- Task: when a tab is pulled, lift a plug's latch by about 1 mm, then draw the plug out; go home when let go.
- Datum, mm: y forward from the port's stop, z up from the underside.
- Channel: floor z 0.9, roof z 1.55; 5.9 wide from y -9.5 to -2.06, then a room 11.4 wide.
- Stops: the room's rear wall at y -2.06; pads from y 1.94 forward, outside x ±4.6.
- Latch: flat underside z 1.6, sloping up at 22° from y 4.4 to 6.3, 9.3 wide. Its tooth, 2.6 wide, passes down the centre at y 2.55 to 5.1.
- Return spring: 2.3 across, 7.9 long, centred on z 1.15; rear end fixed at y -8.7.
- Tab: soft plastic, moulded on behind y -10; pull 12.5 N.
- 200,000 a year, dry indoor air.

A channel 0.65 mm high calls for sheet metal. Spring-hard 301, 0.5 mm thick, leaves 0.15 mm of play and wears well under the latch. A progressive die cuts it and bends both ramps on one line.

The front is a fork 8.8 mm wide. Its 3.6 mm gap passes the tooth, and its prongs rise at 22° for 4.6 mm. They start 0.2 mm below the latch, so 3.0 mm of travel lifts it 1.01 mm.

Ears 10.8 mm wide and 1.0 mm long run between pads and rear wall, which sets the 3.0 mm stroke. The same ears pull the plug out.

The return spring lies in a window 2.6 x 8.2 mm, in the strip's own plane, so the two together take only the spring's 2.3 mm of height. Behind it, a 3.6 x 1.5 mm eye lets the tab's plastic key through. That is the weakest section: 12.5 N on 1.0 mm² is 12.5 MPa.

CAD program (CadQuery, mm):

```python
"""Slider."""

from math import cos, radians, sin, tan
import cadquery as cq

body_h = 8.55
split_z = 6.2  # the seam between the shells, and the cable's axis
draft_in = 1.5
slack = 0.15
room_y = -2.2
floor_z = 0.9
stroke = 3.0
ramp_angle = 22
ramp_y = 4.4
ramp_l = 4.6
slider_t, slider_r, fork_y, fork_w, fork_gap, ear_w, ear_l = 0.5, 2.0, 2.1, 8.8, 3.6, 10.8, 1.0
tail_w, tail_y, eye_y, eye_w, eye_l = 5.6, -13.5, -11.7, 3.6, 1.5
return_d = 2.3
return_l = 7.9
return_y = -8.7
ear_y = room_y + (split_z - floor_z) * tan(radians(draft_in)) + stroke
ramp_foot_y = ramp_y + slider_t * tan(radians(ramp_angle / 2))
window_w = return_d + 2 * slack
window_ys = (return_y - 2 * slack, return_y + return_l)


def slider_outline(prong_end_y):
    """The slider seen from above: a tail, ears, and two prongs."""
    side = [(tail_w / 2, tail_y), (tail_w / 2, ear_y), (ear_w / 2, ear_y), (ear_w / 2, ear_y + ear_l), (fork_w / 2, ear_y + ear_l),
            (fork_w / 2, prong_end_y), (fork_gap / 2, prong_end_y), (fork_gap / 2, fork_y)]
    return side + [(-x, y) for x, y in reversed(side)]


tip = (ramp_foot_y + ramp_l * cos(radians(ramp_angle)), floor_z + ramp_l * sin(radians(ramp_angle)))
tip_top = (tip[0] - slider_t * sin(radians(ramp_angle)), tip[1] + slider_t * cos(radians(ramp_angle)))

# the bent strip, wider than the slider
strip = (
    cq.Workplane("YZ")
    .workplane(offset=-ear_w)
    .polyline([(tail_y, floor_z), (ramp_foot_y, floor_z), tip,
               tip_top, (ramp_y, floor_z + slider_t), (tail_y, floor_z + slider_t)])
    .close()
    .extrude(2 * ear_w)
    .edges("|X").edges(cq.selectors.NearestToPointSelector((0, ramp_foot_y, floor_z)))
    .fillet(slider_r + slider_t)
    .edges("|X").edges(cq.selectors.NearestToPointSelector((0, ramp_y, floor_z + slider_t)))
    .fillet(slider_r)
)

plan = (
    cq.Workplane("XY")
    .polyline(slider_outline(tip[0] + 1))
    .close()
    .moveTo(0, sum(window_ys) / 2)  # the return spring lies in this window
    .rect(window_w, window_ys[1] - window_ys[0])
    .extrude(body_h)
    .edges("|Z")
    .fillet(slider_t / 2)
)

# the tab is moulded through this eye
eye = cq.Workplane("XY").moveTo(0, eye_y).slot2D(eye_w, eye_l).extrude(body_h)

result = strip.intersect(plan).cut(eye)
```
